An underwater hull crawler holds on by spinning an impeller close to the plating, and this part encloses the impeller and carries its motor pod. Heights are from the hull, on the impeller's axis. The impeller is 180 mm across, reaches from 15 to 32 mm and turns at 1,200 rpm; its 72 mm hub flange reaches up to 37 mm. The pod stands on the part at 78 mm, with a 36 mm snout pointing down to 46 mm and four M5 threads on a 50 mm circle, at 45° to the x axis, which points forward.

The part hangs under a 5 mm chassis plate whose underside is at 40 mm, with an 85 mm hole and four M5 threads on a 212 mm circle, fore, aft and to both sides. Screw ends may stand 1 mm below the plate at (-15.5, ±58) and (53, ±74). Suction pulls it towards the hull with 275 N in sea water. Leave 10 mm of ground clearance. We need 40 a year.

Skirt, roof and pod seat make one awkward hollow shape, and 40 a year won't pay for a mould, so it is printed in PA12, which sea water doesn't corrode.

The skirt clears the impeller by 3 mm all round and ends 12 mm off the hull, 3 mm below the vanes, so they are covered. Skirt and roof are 4 mm thick, and the roof stays 4 mm above the impeller's disc.

An 84 mm neck passes up through the plate to the pod. Its 76 mm bore leaves 2 mm round the hub flange, and its 6 mm top has a 36.4 mm hole for the snout.

Four ears, 7 mm thick and 20 mm wide, take the screws. Each carries 275 / 4 = 69 N about 9 mm outside the skirt: 69 × 9 / (20 × 7² / 6) = 4 MPa, which is little for nylon. Pockets 1.5 mm deep in the roof make room for the screw ends.

The model, in build123d:

```python
"""Shroud."""

import math
from build123d import *

UP, DOWN, FORE, AFT = (0, 0, 1), (0, 0, -1), (1, 0, 0), (-1, 0, 0)
SIDES = (-1, 1)  # right, left
BASE = (Align.CENTER, Align.CENTER, Align.MIN)
CLEAR = {3: 3.4, 4: 4.5, 5: 5.5, 6: 6.6, 8: 9}
EDGE = 0.5
PLATE_T = 6
SNOUT_D = 36
POD_CIRCLE = 50
ATTRACTOR_Z = 78
IMPELLER_D = 180
SHROUD_LOW = 12
SHROUD_WALL = 4
NECK_D = 84
EAR_R = 106
CHASSIS_Z = 40
CHASSIS_T = 5
FLOOR = CHASSIS_Z + CHASSIS_T
TOW_T = 20
POWER_X = -95
POWER_SADDLES = 58
CRADLE_SCREW = 79.5
SHELF_Z = 138


def circle_of(count, diameter, start=0):
    return [(diameter / 2 * math.cos(a), diameter / 2 * math.sin(a)) for a in (math.radians(start + 360 * k / count) for k in range(count))]


def frame(origin, z=UP, x=None):
    return Location(Plane(origin, z_dir=z, x_dir=x or (UP if abs(z[0]) > 0.9 else FORE)))


def half_section(*points):
    """The outline (r, z) of a round piece; a third number chamfers that corner."""
    with BuildSketch(Plane.XZ) as outline:
        Polygon(*[p[:2] for p in points], align=None)
        for p in points:
            if len(p) > 2:
                chamfer(outline.vertices().sort_by_distance((p[0], p[1], 0))[0], p[2])
    return outline.sketch


def rod(d, z0, z1, mode=Mode.ADD, at=((0, 0),)):
    with Locations(*[(x, y, z0) for x, y in at]):
        Cylinder(d / 2, z1 - z0, align=BASE, mode=mode)


CLIPS = {"front right": (Location((128, -100, FLOOR), 215),), "front left": (Location((128, 100, FLOOR), 145),),
         "side right": (Pos(53, -74, FLOOR),), "side left": (Pos(53, 74, FLOOR),),
         "deck": (Location((90, -64, FLOOR), -90), Location((186, -88, FLOOR), 90)), "tail": (frame((-159.5, -TOW_T / 2, 176), (0, -1, 0), AFT),),
         "right lamp": (frame((372, -44, SHELF_Z), DOWN, AFT),), "left lamp": (frame((372, 44, SHELF_Z), DOWN, AFT),)}
SHROUD_EARS = circle_of(4, 2 * EAR_R)


def clip_holes(*roles):
    return [tuple(place.position)[:2] for role in roles for place in CLIPS[role]]


inner, neck, roof = IMPELLER_D / 2 + 3, NECK_D / 2, CHASSIS_Z - SHROUD_WALL
with BuildPart() as part:
    revolve(half_section((inner, SHROUD_LOW, 1), (inner + SHROUD_WALL, SHROUD_LOW, 1), (inner + SHROUD_WALL, CHASSIS_Z), (neck, CHASSIS_Z), (neck, ATTRACTOR_Z, 3), (SNOUT_D / 2 + 0.2, ATTRACTOR_Z, EDGE),
                         (SNOUT_D / 2 + 0.2, ATTRACTOR_Z - PLATE_T), (neck - SHROUD_WALL, ATTRACTOR_Z - PLATE_T), (neck - SHROUD_WALL, roof), (inner, roof)))
    with BuildSketch(Plane.XY.offset(CHASSIS_Z - 7)):
        with PolarLocations(EAR_R - 4, 4):
            RectangleRounded(24, 20, 6)
        Circle(inner + 1, mode=Mode.SUBTRACT)
        with Locations(*SHROUD_EARS):
            Circle(CLEAR[5] / 2, mode=Mode.SUBTRACT)
    extrude(amount=7)
    rod(7, CHASSIS_Z - 1.5, CHASSIS_Z, Mode.SUBTRACT, [*((POWER_X + CRADLE_SCREW, s * POWER_SADDLES) for s in SIDES), *clip_holes("side right", "side left")])  # room under the screws of cradles and clips
    rod(CLEAR[5], ATTRACTOR_Z - PLATE_T, ATTRACTOR_Z, Mode.SUBTRACT, circle_of(4, POD_CIRCLE, 45))

result = part.part
```
